The wrist of a welding robot swings ±135° in a fork 112 mm wide, and a 20 mm torch lead must reach its centre from behind. Put the origin where the axes cross, x along the tool's twist axis and y along the bend axis.

The bend reducer's 44 mm hub bolts on at y = 27 with six M4 on 27. A 6805 bearing, 37 × 7 mm, supports the other side from y = −53. In front, the twist reducer has a 54 mm pilot and four M4 on 64; its flange, with a 2 mm lid under it, lies at x = 130. It is driven by two gears of module 1 with 32 teeth, from a shaft at y = −32 in a 24 mm sleeve. Two mitre gears of module 1 with 20 teeth turn that shaft from the bend axis, and an end cap, 35 × 7 mm, shuts their room off from the lead. The lead ends in an M20 × 1.5 joint on the twist axis at x = 93. Peak bend torque is 43 N m. The gears run in grease, among spatter; 300 a year.

The lead has to come in along the twist axis, exactly where a plain wrist would be solid. I split the body into two legs with a 26 mm slot between them, which gives the lead 3 mm a side. The leg toward the reducer is 16 mm thick. The other is 40 mm, because it houses the twist drive's shaft and the support bearing.

The casting is A356, sand-cast. Both axes lie in the parting plane and the slot opens along the draw, so it needs no core. Milling from four sides does the rest. The two gear rooms, 36 and 35 mm across, are bored from the front. With centres 32 mm apart they run into each other, which lets the gears mesh. The head is 76 mm across, leaving 4 mm outside the reducer's threads. A seal seat behind the gear room keeps grease off the current joint.

Where the thin leg meets the head it is about 50 mm high. The full 43 N m bends it there with 43,000 / (16 × 50² / 6), about 6 MPa, and its rounded edges add perhaps 2.

CAD program (CadQuery, mm):

```python
"""Wrist body."""

import math

import cadquery as cq

DRAFT = 1.5
STOCK = 3  # on the machined faces of castings
RISE = 9  # how far above a machined face the cutter clears
LEAD_IN = 0.5
PITCH = {4: 0.7, 6: 1, 20: 1.5}  # M20 is the fine thread
CLEARANCE = {4: 4.5}
RING_PRESS = 0.01  # added to the 6805's seat here, as play for its floating outer ring
CAP_D = 35  # the seat of an end cap 35 x 7
SPANS = 16  # of the spline round half a section

BEND_HUB, BEND_HUB_CIRCLE = 44, 27
BEND_FACE = 27  # y of the reducer's hub
TWIST_BACK, TWIST_FLANGE_TO, TWIST_FLANGE_CIRCLE = 54, 20, 64
TWIST_SHAFT_Y = -32
TWIST_FACE = 150  # x of the reducer's hub
TWIST_SEAT = TWIST_FACE - TWIST_FLANGE_TO
WRIST_LID = 2  # ground on both sides, and clamped unpainted under the reducer's flange
WRIST_FRONT = TWIST_SEAT - WRIST_LID
WRIST_HEAD, PINION_LOBE, WRIST_ROOF, CABLE_SLOT, WRIST_SIDE = 38, 22, 91, 13, -53
SLEEVE_D, SLEEVE_SEAT = 24, 96
BEND_SCREW_SEAT = 18
TWIST_SEAL, SEAL_MOUTH = (26, 4), 105  # a lip seal on the hollow input shuts the gear room
CURRENT_JOINT = WRIST_ROOF + 2  # screwed in from behind, outside the gear room
WRIST_RIB = -55
SLEEVE_SCREW, WRIST_NIPPLE, WRIST_VENT = (82, 0), (119, 0), (113, 33, 0)
MITRE_PORT = (-26, TWIST_SHAFT_Y, 0)  # the mitre pair is greased through it with a needle, round which the air leaves


def turned(mouth, wall):
    """Cutters of revolution at the points of a workplane, through corners (radius, height)."""
    cutter = cq.Workplane("XZ").polyline([(0, 0), *wall]).close().revolve(360, (0, 0, 0), (0, 1, 0)).val()
    return mouth.eachpoint(lambda loc: cutter.moved(loc), True)


def seat(mouth, diameter, depth):
    """A bore with a chamfered mouth."""
    r = diameter / 2
    return turned(mouth, [(r + LEAD_IN, 0), (r, -LEAD_IN), (r, -depth), (0, -depth)])


def tap(mouth, size, depth):
    """Threaded holes, with the tapping drill's end below the thread."""
    r = size / 2
    minor, end = r - PITCH[size] / 2, -depth - 2 * PITCH[size]
    tip = end - minor * math.tan(math.radians(20))
    return turned(mouth, [(r, 0), (r, -depth), (minor, -depth), (minor, end), (0, tip)])


def cross_section(x, y0, y1, z0, z1, fullness, slope):
    """The outline across X at x, widest at z = 0. Fullness 2 is an ellipse and 6 nearly square; both halves lean in by slope."""
    y, half, edges = (y0 + y1) / 2, (y1 - y0) / 2, []
    for high in (z1, z0):
        lean = min(slope * abs(high), 0.6 * half)
        turns = [k * math.pi / 400 for k in range(401)]
        rise = [math.sin(t) ** (2 / fullness) if 0 < k < 400 else 0 for k, t in enumerate(turns)]
        reach = [math.copysign(abs(math.cos(t)) ** (2 / fullness), math.cos(t)) for t in turns]
        fine = [(y + (half - lean * r) * w, high * r) for w, r in zip(reach, rise)]
        run = [0]
        for a, b in zip(fine, fine[1:]):
            run.append(run[-1] + math.dist(a, b))
        points = [cq.Vector(x, *fine[0])]
        for k in range(1, SPANS):
            along = run[-1] * k / SPANS
            i = sum(length <= along for length in run) - 1
            share = (along - run[i]) / (run[i + 1] - run[i])
            points.append(cq.Vector(x, *fine[i]) * (1 - share) + cq.Vector(x, *fine[i + 1]) * share)
        points.append(cq.Vector(x, *fine[-1]))
        ways = [cq.Vector(0, -lean, way * high).normalized() * (run[-1] / SPANS) for way in (1, -1)]
        edges.append(cq.Edge.makeSpline(points, tangents=ways, parameters=list(range(SPANS + 1)), scale=False))
    return cq.Wire.assembleEdges(edges)


def rounded_end(row, depth):
    """Rows that close an end over depth as a barrel about y."""
    x, y0, y1, z0, z1, fullness = row
    return [
        (x + depth * (1 - math.sqrt(1 - f * f)), y0, y1, z0 * f, z1 * f, fullness)
        for f in (0.12, 0.2, 0.3, 0.4, 0.5, 0.6, 0.7, 0.8, 0.87, 0.93, 0.97, 0.99, 1)
    ]


def even_rows(rows, count):
    """Rows at even steps, on curves that pass through the given ones and never overshoot them."""
    steps = [math.hypot(b[0] - a[0], max(abs(v - u) for u, v in zip(a[1:5], b[1:5]))) for a, b in zip(rows, rows[1:])]
    rates = [[(v - u) / h for u, v in zip(a, b)] for a, b, h in zip(rows, rows[1:], steps)]
    slopes = [rates[0], *([2 * p * q / (p + q) if p * q > 0 else 0 for p, q in zip(a, b)] for a, b in zip(rates, rates[1:])), rates[-1]]
    out = []
    for i in range(count):
        s, k = i * sum(steps) / (count - 1), 0
        while k < len(steps) - 1 and s > steps[k]:
            s, k = s - steps[k], k + 1
        t, h = s / steps[k], steps[k]
        weights = ((1 + 2 * t) * (1 - t) ** 2, t * t * (3 - 2 * t), t * (1 - t) ** 2 * h, t * t * (t - 1) * h)
        out.append([sum(w * v for w, v in zip(weights, column)) for column in zip(rows[k], rows[k + 1], slopes[k], slopes[k + 1])])
    return out


def sculpt(rows, start, count):
    """Lofts a smooth solid along X through rows (x, y0, y1, z0, z1, fullness), drafted from z = 0. start: the depth of its round end."""
    rows = even_rows([*rounded_end(rows[0], start), *rows[1:]], count)
    near = [(rows[max(k - 1, 0)], rows[min(k + 1, count - 1)]) for k in range(count)]
    steep = [min(math.hypot(1, max(abs(b[1] - a[1]), abs(b[2] - a[2])) / (b[0] - a[0])), 4) for a, b in near]
    sections = [cross_section(*row, math.tan(math.radians(DRAFT)) * s) for row, s in zip(rows, steep)]
    return cq.Workplane(obj=cq.Solid.makeLoft(sections))


def corner(x, y):
    return cq.selectors.NearestToPointSelector((x, y, 0))


# the casting
front = WRIST_FRONT + STOCK
bearing_arm = sculpt(
    [(-28, -55, -CABLE_SLOT, -28, 28, 6), (20, -55, -CABLE_SLOT, -28, 28, 6), (45, -53, -CABLE_SLOT, -27, 27, 5), (112, -52, -CABLE_SLOT, -22, 22, 2.6)],
    28,
    count=20,
)
reducer_arm = sculpt(
    [(-30, CABLE_SLOT, 32.5, -30, 30, 6), (20, CABLE_SLOT, 32.5, -30, 30, 6), (60, CABLE_SLOT, 30, -27, 27, 5), (112, CABLE_SLOT, 29, -24, 24, 3)],
    30,
    count=20,
)

head_profile = (
    cq.Sketch()
    .polygon([(WRIST_ROOF, 0), (WRIST_ROOF + 1, 32), (112, WRIST_HEAD), (front - 1, WRIST_HEAD), (front + 1, 0), (WRIST_ROOF, 0)])
    .vertices(corner(WRIST_ROOF + 1, 32))
    .fillet(8)
    .reset()
    .vertices(corner(112, WRIST_HEAD))
    .fillet(30)
    .reset()
)
head = cq.Workplane("XY").placeSketch(head_profile).revolve(360, (0, 0, 0), (1, 0, 0))

lobe_profile = (
    cq.Sketch()
    .polygon([(70, 0), (70, 14), (WRIST_ROOF, PINION_LOBE), (front - 1, PINION_LOBE), (front, 0), (70, 0)])
    .vertices(corner(WRIST_ROOF, PINION_LOBE))
    .fillet(20)
    .reset()
)
lobe = cq.Workplane("XY", origin=(0, TWIST_SHAFT_Y, 0)).placeSketch(lobe_profile).revolve(360, (0, 0, 0), (1, 0, 0))

rib_profile = (
    cq.Sketch()
    .polygon([(73, -45), (73, WRIST_RIB - 2), (128, WRIST_RIB - 2), (128, -45), (73, -45)])
    .vertices("<Y")
    .fillet(2)
    .reset()
)
half_rib = cq.Workplane("XY").placeSketch(rib_profile).extrude(8, taper=DRAFT)

body = bearing_arm.union(reducer_arm).union(head).union(lobe).union(half_rib).union(half_rib.mirror("XY"))

# machined from -Y
side = cq.Workplane("XZ", origin=(0, WRIST_SIDE, 0))
rib = cq.Workplane("XZ", origin=(0, WRIST_RIB, 0))
# the mastering gauge's 6 mm key drops into both notches across a joint at the axis's zero
zero_notch = (
    cq.Workplane("XZ", origin=(101, WRIST_RIB, 0))
    .sketch()
    .rect(14, 6)
    .vertices()
    .fillet(2.8)
    .finalize()
    .extrude(-2)
)
body = (
    body.cut(side.circle(64 / 2).extrude(RISE))  # bearing face
    .cut(side.circle(CAP_D / 2).extrude(WRIST_SIDE - BEND_SCREW_SEAT))  # mitre room and way to the hub screws
    .cut(seat(side, 37 + RING_PRESS, 8))  # 6805 bearing, whose outer ring floats
    .cut(rib.center(101, 0).rect(66, 26).extrude(RISE))  # rib
    .cut(zero_notch)
    .cut(tap(rib.pushPoints([SLEEVE_SCREW, WRIST_NIPPLE]), 6, 14))  # sleeve screw and grease nipple
)

# machined from +Y
reducer_face = cq.Workplane("ZX", origin=(0, BEND_FACE + 2, 0))
hub_screws = cq.Workplane("ZX", origin=(0, BEND_FACE, 0)).polarArray(BEND_HUB_CIRCLE / 2, 0, 360, 6)
vent = cq.Workplane("ZX", origin=WRIST_VENT)
body = (
    body.cut(reducer_face.circle(96 / 2).extrude(RISE))  # reducer face
    .cut(seat(reducer_face, BEND_HUB, 2))  # bend reducer pilot
    .cut(hub_screws.circle(CLEARANCE[4] / 2).extrude(-10))  # hub screws
    .cut(vent.circle(12 / 2).extrude(RISE))  # vent
    .cut(tap(vent, 6, 15))
)

# machined from +X
lid_face = cq.Workplane("YZ", origin=(WRIST_FRONT, 0, 0))
gear_room = cq.Workplane("YZ", origin=(SEAL_MOUTH, 0, 0))
pinion_room = cq.Workplane("YZ", origin=(SLEEVE_SEAT, TWIST_SHAFT_Y, 0))
joint_thread = cq.Workplane("YZ", origin=(SEAL_MOUTH - TWIST_SEAL[1], 0, 0))
body = (
    body.cut(lid_face.center(-8, 0).rect(110, 90).extrude(RISE))  # lid face
    .cut(seat(lid_face, TWIST_BACK, 9 - WRIST_LID))  # twist reducer pilot
    .cut(gear_room.circle(36 / 2).extrude(TWIST_SEAT - 9 - SEAL_MOUTH))  # gear room
    .cut(seat(gear_room, *TWIST_SEAL))  # lip seal
    .cut(pinion_room.circle(CAP_D / 2).extrude(WRIST_FRONT - SLEEVE_SEAT))  # pinion room
    .cut(pinion_room.circle(SLEEVE_D / 2).extrude(-85))  # shaft sleeve
    .cut(tap(joint_thread, 20, 14))  # current joint
    .cut(tap(lid_face.polarArray(TWIST_FLANGE_CIRCLE / 2, 45, 360, 4), 4, 8))  # twist reducer
)

# machined from -X
joint_seat = cq.Workplane("ZY", origin=(CURRENT_JOINT, 0, 0))
port = cq.Workplane("ZY", origin=MITRE_PORT)
body = (
    body.cut(joint_seat.circle(24 / 2).extrude(20))  # seat of the current joint
    .cut(port.circle(12 / 2).extrude(RISE))  # grease port of the mitre room
    .cut(tap(port, 6, 12))
)

result = body
```
